- Links shoulder and elbow of a robot arm, on one side only, and houses the harness.
- Datum: shoulder axis. z runs to the elbow axis at 590, x to the rear, y outward from the robot's middle plane.
- Shoulder reducer: output face y 112, Ø112, nine M10 on Ø88. Elbow reducer: same level, Ø94, nine M8 on Ø72. One Ø8 dowel each.
- Four Ø36 polyurethane bumpers with M10 studs at y 130: two face forward from x −58 at z 184 and 435, two rearward from x 98 at z 157 and 451.
- Conduits enter from the outer side at x 36, z 158 and 440. Cable couplings between them need 50 mm of depth and must stay accessible.
- Peak 1,029 N m at the shoulder. In a crash a bumper takes 26 kN.
- Boring head limit Ø100. 200 a year.

The arm is a channel between two flat hubs, open to the outer side. The open side gives access to the couplings, takes a flat cover, and lets the sand mould form the channel without a core.

Between the hubs it is about 135 mm wide and 70 mm deep, with edges of roughly 10 to 20 mm and a 9 mm floor. The worst bending is the crash: 26 kN × 184 mm = 4.8 kN m. On a section modulus of about 115 cm³ that is 42 MPa, low for ductile iron. The surplus is stiffness.

Each hub has a pilot 3 mm deep and counterbored screws, so the heads stay inside the 27 mm hub. The Ø94 seat is bored. The Ø112 one is beyond the boring head and is circular-milled in the same clamping.

The bumpers sit on 40 mm lugs cast along the edges, with faces milled square to the blow. Raised bosses in the channel take the clips and the coupling bracket.

The model, in build123d:

```python
"""Lower arm."""

import math
from collections import namedtuple
from functools import cache
from build123d import *

J2_AHEAD = 155
J2_HEIGHT = 420
ARM_LENGTH = 590
DRAFT, STOCK, LEAD_IN = 1.5, 3, 0.5  # on castings, on their machined faces, on bores and spigots
END_FLOAT = 0.5  # extra depth of a dowel hole, so that the pin doesn't touch its bottom
PITCH = {2: 0.4, 3: 0.5, 4: 0.7, 5: 0.8, 6: 1, 8: 1.25, 10: 1.5, 16: 2}
CLEARANCE = {2: 2.4, 3: 3.4, 4: 4.5, 5: 5.5, 6: 6.6, 8: 9, 10: 11, 16: 18}
COUNTERBORE = {3: 6.5, 4: 8, 5: 10, 6: 11, 8: 15, 10: 18, 16: 33}
DRILL_POINT = 0.3  # height of a 118 degree point, in diameters
MARK_SIZE = (3, 2)  # a slot each side of every joint: a 3 mm blade drops into both when the axis stands at zero
Holes = namedtuple("Holes", "face spots d depth kind through sink pitch", defaults=(None, None))
Mark = namedtuple("Mark", "face angle start end")  # a zero mark, along a ray of its face
Clip = namedtuple("Clip", "bore outside width reach thickness hole")  # DIN 3016, rubber lined; reach: from the screw to the loop


def top(z, x=0, y=0):
    return Plane((x, y, z), (1, 0, 0), (0, 0, 1))


def near(y, x=0, z=0):
    return Plane((x, y, z), (1, 0, 0), (0, -1, 0))


def far(y, x=0, z=0):
    return Plane((x, y, z), (1, 0, 0), (0, 1, 0))


def rear(x, y=0, z=0):
    return Plane((x, y, z), (0, 1, 0), (1, 0, 0))


def front(x, y=0, z=0):
    return Plane((x, y, z), (0, 1, 0), (-1, 0, 0))


def polar(r, angle):
    return r * math.cos(math.radians(angle)), r * math.sin(math.radians(angle))


def ring(diameter, count, start=0):
    return [polar(diameter / 2, start + 360 * k / count) for k in range(count)]


def pair(dx, dy=0):
    return [(-dx / 2, -dy / 2), (dx / 2, dy / 2)]


def flipped(spots):
    """The same places, on a face that looks the other way."""
    return [(x, -y) for x, y in spots]


def tapped(face, spots, m, depth, through=False, pitch=None, spot_face=None):
    return Holes(face, spots, m, depth, "tap", through, spot_face, pitch or PITCH[m])


def drilled(face, spots, d, depth, sink=None):
    return Holes(face, spots, d, depth, "drill", True, sink)


def reamed(face, spots, d, depth, through=False):
    return Holes(face, spots, d, depth, "ream", through)


def bolted(face, spots, m, depth, sunk=0):
    """Clearance holes for socket screws, counterbored by sunk."""
    return drilled(face, spots, CLEARANCE[m], depth, (COUNTERBORE[m], sunk) if sunk else None)


def depths(holes):
    """How deep the full size goes; then diameter and depth of the drill that goes first."""
    if holes.kind == "tap":
        full = holes.depth + (2 * holes.pitch if holes.through else 0)
        return full, round(holes.d - holes.pitch + 0.01, 1), full + (1.6 if holes.through else 2.5) * holes.pitch
    full = holes.depth + (1 if holes.through else 0)
    return (full, holes.d - 0.2, full + 1) if holes.kind == "ream" else (full, holes.d, full)


def case_ring(unit):
    return ring(unit.case_circle, unit.case_count, 180 / unit.case_count)


def mark_line(mark):
    return [polar(r, mark.angle) for r in (mark.start, mark.end)]


def output_dowel(unit):
    """Clocks a link on its reducer's output."""
    if isinstance(unit, Cycloid):
        return reamed(top(unit.output_face), [polar(unit.out_circle / 2, CARRIER_DOWEL_TURN)], CARRIER_DOWEL[0], CARRIER_DOWEL[1] / 2)
    return reamed(top(unit.output_face), [polar(*unit.dowel)], WAVE_DOWEL[0], WAVE_DOWEL[1] / 2)


def dowel_hole(face, unit):
    """Its mate in the link, in a face that looks toward the reducer."""
    hole = output_dowel(unit)
    return reamed(face, flipped(hole.spots), hole.d, hole.depth + END_FLOAT)


def seats(holes, lift=0):
    """Where the screws of these holes bear."""
    return [holes.face.location * Pos(x, y, lift - (holes.sink[1] if holes.sink else 0)) for x, y in holes.spots]


Gear = namedtuple("Gear", "module teeth shift", defaults=(0,))
Cycloid = namedtuple("Cycloid", "flange flange_height body back output output_face case_circle case_screw case_count out_circle out_screw pins sun planet grams")
INPUT_GEAR = Gear(1, 15, 0.3)
J2_REDUCER = Cycloid(159, 13, 133, -26, 112, 24, 146, 6, 16, 88, 10, 40, INPUT_GEAR, Gear(1, 45, -0.3), 6300)
J3_REDUCER = Cycloid(133, 13, 113, -26, 94, 24, 123, 5, 16, 72, 8, 40, INPUT_GEAR, Gear(1, 45, -0.3), 3800)
OUTPUT_SCREWS = 9
OUTPUT_PILOT = 3
CARRIER_DOWEL, CARRIER_DOWEL_TURN = (8, 20), 100
WAVE_DOWEL = (4, 10)
ARM_CLIP = Clip(21, 26, 15, 24, 2, 6.4)
SHOULDER_R = 88
REDUCER_FACE = 88
J2_CASE_TAPS = tapped(far(REDUCER_FACE, -J2_AHEAD, J2_HEIGHT), case_ring(J2_REDUCER), 6, 15)
TURRET_J2_MARK = Mark(J2_CASE_TAPS.face, -110, J2_REDUCER.flange / 2 + 2.5, SHOULDER_R + 2)
ARM_FACE, HUB_FACE, HUB_BACK, ARM_BACK, ARM_BACK_SPAN = 110, 109, 136, 180, (112, 486)
ARM_EDGE = ((0, 0, 80), (15, 130, 80), (-313, 440, 400), (0, ARM_LENGTH, 68), (-245, 450, -200), (-248, 170, -200))
ARM_HOLE_X, ARM_HOLE_Z, ARM_HOLE_PITCH, ARM_HOLE_D = 22, 305, 84, (30, 20)
ARM_PADS, ARM_PAD_SIZE = ((25, 155, -8), (25, 436, 15)), (52, 10)
ZERO_BLOCKS, ZERO_BLOCK_HEIGHT = ((-50, -28, 92, 114), (-11, 11, 490, 512)), 8
BUMPER = (36, 32, 10)
BUMPER_Y = 130
BUMPER_X = (-58, 98)
LUG = 40
FRONT_BUMPER_Z, REAR_BUMPER_Z = (184, 435), (157, 451)
CHANNEL_FLOOR, CHANNEL_SPAN, CHANNEL_X = 119, (124, 474), (-33, 76)
COVER_BOSS_X = (-32, 74)
COVER_BOSS_Z = (243, 355)
ENTRY_SCREWS = 52
HARNESS_X, HARNESS_SEAT, CONDUIT_Z, ARM_CLIP_Z = 36, 131, (158, 440), (206, 392)
BRACKET_AT = (22, 128, 276)
BRACKET_SCREWS = (50, 38)
J2_OUTPUT_HOLES = bolted(far(HUB_BACK), ring(J2_REDUCER.out_circle, OUTPUT_SCREWS), 10, HUB_BACK - HUB_FACE, 10)
J3_OUTPUT_HOLES = bolted(far(HUB_BACK, 0, ARM_LENGTH), ring(J3_REDUCER.out_circle, OUTPUT_SCREWS), 8, HUB_BACK - HUB_FACE, 9)
HUB_GREASE_TAPS = tapped(far(HUB_BACK), flipped([(0, 0), (0, ARM_LENGTH)]), 6, HUB_BACK - HUB_FACE, True, spot_face=(20, 4))
COVER_SPOTS, ENTRY_SPOTS = ([(x, z) for x in COVER_BOSS_X for z in levels] for levels in (COVER_BOSS_Z, (-ENTRY_SCREWS / 2, ENTRY_SCREWS / 2)))
ARM_COVER_TAPS = tapped(far(ARM_BACK), flipped(COVER_SPOTS + [(x, entry + z) for entry in CONDUIT_Z for x, z in ENTRY_SPOTS]), 5, 11)
ARM_CLIP_TAPS = tapped(far(HARNESS_SEAT + STOCK), flipped([(HARNESS_X + ARM_CLIP.reach, z) for z in ARM_CLIP_Z]), 6, 14, spot_face=(20, STOCK))
HARNESS_TAPS = tapped(ARM_CLIP_TAPS.face, flipped([(BRACKET_AT[0] + x, BRACKET_AT[2] + BRACKET_SCREWS[1]) for x, _ in pair(BRACKET_SCREWS[0])]), 5, 15, spot_face=(20, HARNESS_SEAT + STOCK - BRACKET_AT[1]))
ARM_EARTH_TAP = tapped(ARM_CLIP_TAPS.face, flipped([(-8, 160)]), 5, 14, spot_face=(20, STOCK))
HUB_DOWELS = [dowel_hole(near(HUB_FACE + OUTPUT_PILOT, 0, z), unit) for z, unit in ((0, J2_REDUCER), (ARM_LENGTH, J3_REDUCER))]
ARM_MARKS = [Mark(near(ARM_FACE - ZERO_BLOCK_HEIGHT), -TURRET_J2_MARK.angle, 94, 126), Mark(near(ARM_FACE - ZERO_BLOCK_HEIGHT, 0, ARM_LENGTH), -90, 76, 102)]
ARM_SIDE_HOLES = drilled(near(ARM_FACE, ARM_HOLE_X, ARM_HOLE_Z), pair(0, 2 * ARM_HOLE_PITCH), ARM_HOLE_D[1], CHANNEL_FLOOR - ARM_FACE)
ARM_PAD_TAPS = tapped(near(ARM_FACE - ARM_PAD_SIZE[1]), [p[:2] for p in ARM_PADS], 16, CHANNEL_FLOOR - ARM_FACE + ARM_PAD_SIZE[1], True)
FRONT_BUMPER_TAPS = tapped(front(BUMPER_X[0], BUMPER_Y), flipped([(0, z) for z in FRONT_BUMPER_Z]), BUMPER[2], 15)
REAR_BUMPER_TAPS = tapped(rear(BUMPER_X[1], BUMPER_Y), [(0, z) for z in REAR_BUMPER_Z], BUMPER[2], 15)


def outline(*points):
    """A face through corners (x, y) or (x, y, radius)."""
    spots, ends = [Vector(p[0], p[1]) for p in points], []
    for k, point in enumerate(points):
        at = spots[k]
        back, on = (spots[k - 1] - at).normalized(), (spots[(k + 1) % len(spots)] - at).normalized()
        r, half = point[2] if len(point) > 2 else 0, math.radians(back.get_angle(on)) / 2
        crown = at + (back + on).normalized() * (r / math.sin(half) - r) if r else None
        ends.append((at + back * (r / math.tan(half)), crown, at + on * (r / math.tan(half))))
    edges = []
    for (start, crown, end), (following, _, _) in zip(ends, ends[1:] + ends[:1]):
        if crown is not None:
            edges.append(Edge.make_three_point_arc(start, crown, end))
        if (following - end).length > 1e-6:
            edges.append(Edge.make_line(end, following))
    face = Face(Wire(edges))
    return face if face.normal_at().Z > 0 else outline(*points[::-1])


def wrap(*circles):
    """The face inside a band laid anticlockwise round circles (x, y, r); it leaves those with r below 0 outside."""
    runs, edges = [], []
    for (ax, ay, ar), (bx, by, br) in zip(circles, circles[1:] + circles[:1]):
        way = math.degrees(math.atan2(by - ay, bx - ax) - math.acos((ar - br) / math.hypot(bx - ax, by - ay)))
        runs.append((Vector(ax, ay) + polar(ar, way), Vector(bx, by) + polar(br, way)))
    for before, (start, end) in zip(runs[-1:] + runs, runs):
        edges += [Edge.make_tangent_arc(before[1], before[1] - before[0], start), Edge.make_line(start, end)]
    return Face(Wire(edges))


def panel(x0, x1, y0, y1, r=0):
    return outline((x0, y0, r), (x1, y0, r), (x1, y1, r), (x0, y1, r))


def square(w, h, r=0):
    return panel(-w / 2, w / 2, -h / 2, h / 2, r)


def disc(d, x=0, y=0):
    return Face(Wire.make_circle(d / 2, top(0, x, y)))


def raised(face, sketch, height, draft=0, mode=Mode.ADD):
    """Extrudes a sketch from a face, narrowing by the draft; into the face if the height is below 0."""
    placed = face.location * sketch
    return extrude([each if height > 0 else -each for each in placed.faces()], abs(height), taper=draft, mode=mode)


def pocket(face, sketch, depth, draft=0):
    return raised(face, sketch, -depth, draft, Mode.SUBTRACT)


def turned(face, profile, mode=Mode.ADD):
    """Revolves corners (radius, height) or (radius, height, corner radius) about the face's normal."""
    section = face.location * Plane.XZ.location * outline(*profile)
    return revolve(section, Axis(face.origin, face.z_dir), mode=mode)


def bored(face, *steps):
    """A stepped bore (diameter, depth), ... with a lead-in at each step."""
    profile, level = [(0, 0)], 0
    for d, depth in steps:
        profile += [(d / 2 + LEAD_IN, -level), (d / 2, -level - LEAD_IN), (d / 2, -depth)]
        level = depth
    return turned(face, profile + [(0, -level)], Mode.SUBTRACT)


def drill(*sets):
    tools = []
    for holes in sets:
        full, d, depth = depths(holes)
        r, (sink, sunk) = holes.d / 2, holes.sink or (0, 0)
        profile = [(0, 0)] + ([(sink / 2, 0), (sink / 2, -sunk)] if sunk else []) + [(r, -sunk), (r, -full)]
        profile += [(d / 2, -full), (d / 2, -depth)] if depth > full else []
        tool = turned(Plane.XY, profile + [(0, -depth - DRILL_POINT * d)], Mode.PRIVATE)
        tools += [holes.face.location * Pos(x, y) * tool for x, y in holes.spots]
    add(tools, mode=Mode.SUBTRACT)


def edges_at(shape, axis, value):
    """The edges that lie in one plane across an axis."""
    return [e for e in shape.edges() if all(abs(Vector(e @ t).dot(axis.direction) - value) < 1e-3 for t in (0, 0.3, 0.6, 1))]


def block(face, sketch, height, edge, draft=DRAFT):
    """A drafted pad with its outer edge rounded."""
    with BuildPart() as pad:
        raised(top(0), sketch, abs(height), draft)
        fillet(edges_at(pad, Axis.Z, abs(height)), edge)
    return add(face.location * (pad.part if height > 0 else pad.part.mirror(Plane.XY)))


def blend(body, r):
    """Fillets the corners that the last feature has made."""
    fillet(body.edges(Select.NEW), r)


def marked(*marks):
    width, depth = MARK_SIZE
    for mark in marks:
        pocket(mark.face.offset(depth), wrap(*[(*spot, width / 2) for spot in mark_line(mark)]), 2 * depth)


@cache
def arm_body():
    """The casting: a channel, open to the far side, between two flat hubs."""
    face = near(ARM_FACE)
    with BuildPart() as beam:
        raised(face, wrap(*ARM_EDGE), ARM_FACE - ARM_BACK - STOCK, DRAFT)
        back = [(HUB_BACK, -100), (HUB_BACK, 58, 12), (ARM_BACK + 2 * STOCK, ARM_BACK_SPAN[0] + 6), (ARM_BACK + 2 * STOCK, ARM_BACK_SPAN[1] - 6), (HUB_BACK, ARM_LENGTH - 48, 12), (HUB_BACK, 700)]
        raised(rear(-150), outline((ARM_FACE, -100), *back, (ARM_FACE, 700)), 300, mode=Mode.INTERSECT)
    with BuildPart() as channel:
        block(near(ARM_BACK + STOCK), panel(*CHANNEL_X, *CHANNEL_SPAN, 12), ARM_BACK + STOCK - CHANNEL_FLOOR, 6, 2)
        for x, z in flipped(ARM_COVER_TAPS.spots):
            raised(near(CHANNEL_FLOOR - 1), disc(20, x, z), CHANNEL_FLOOR - 2 - ARM_BACK - STOCK, 2, Mode.SUBTRACT)
        for x, z in flipped(ARM_CLIP_TAPS.spots + HARNESS_TAPS.spots + ARM_EARTH_TAP.spots):
            raised(near(CHANNEL_FLOOR - 1), disc(18, x, z), CHANNEL_FLOOR - 1 - HARNESS_SEAT - STOCK, 3, Mode.SUBTRACT)
    with BuildPart() as body:
        add(beam.part)
        for x0, x1, places in ((BUMPER_X[0] - STOCK, -38, FRONT_BUMPER_Z), (78, BUMPER_X[1] + STOCK, REAR_BUMPER_Z)):
            for z in places:
                block(face, panel(x0, x1, z - LUG / 2, z + LUG / 2, 3), -LUG, 1.5)
                blend(body, 4)
        add(channel.part, mode=Mode.SUBTRACT)
        for x, z, turn in ARM_PADS:
            block(face, Pos(x, z) * Rot(0, 0, turn) * square(ARM_PAD_SIZE[0], ARM_PAD_SIZE[0], 4), ARM_PAD_SIZE[1], 1.5, 5)
        fillet([e for f in body.faces() for wire in f.inner_wires() for e in edges_at(wire, Axis.Y, ARM_FACE)], 2.5)
        for zero in ZERO_BLOCKS:
            block(face, panel(*zero, 3), ZERO_BLOCK_HEIGHT, 1.5, 5)
        for z, reducer in ((0, J2_REDUCER), (ARM_LENGTH, J3_REDUCER)):
            raised(face, disc(reducer.output + 18, 0, z), ARM_FACE - HUB_FACE + STOCK, 5)
    return body.part


with BuildPart() as arm:
    add(arm_body())
    raised(far(ARM_BACK), square(300, 1200), STOCK, mode=Mode.SUBTRACT)
    for z, reducer in ((0, J2_REDUCER), (ARM_LENGTH, J3_REDUCER)):
        raised(near(HUB_FACE, 0, z), disc(reducer.output + 20), STOCK, mode=Mode.SUBTRACT)
        bored(near(HUB_FACE, 0, z), (reducer.output, OUTPUT_PILOT))
    for taps in (FRONT_BUMPER_TAPS, REAR_BUMPER_TAPS):
        for seat in seats(taps):
            raised(Plane(seat), square(LUG + 2, LUG + 2), STOCK, mode=Mode.SUBTRACT)
    bored(ARM_SIDE_HOLES.face, (ARM_HOLE_D[0], ARM_SIDE_HOLES.depth + 1))
    marked(*ARM_MARKS)
    drill(J2_OUTPUT_HOLES, J3_OUTPUT_HOLES, *HUB_DOWELS, HUB_GREASE_TAPS, ARM_COVER_TAPS, ARM_CLIP_TAPS, HARNESS_TAPS, ARM_EARTH_TAP, ARM_SIDE_HOLES, ARM_PAD_TAPS, FRONT_BUMPER_TAPS, REAR_BUMPER_TAPS)

result = arm.part
```
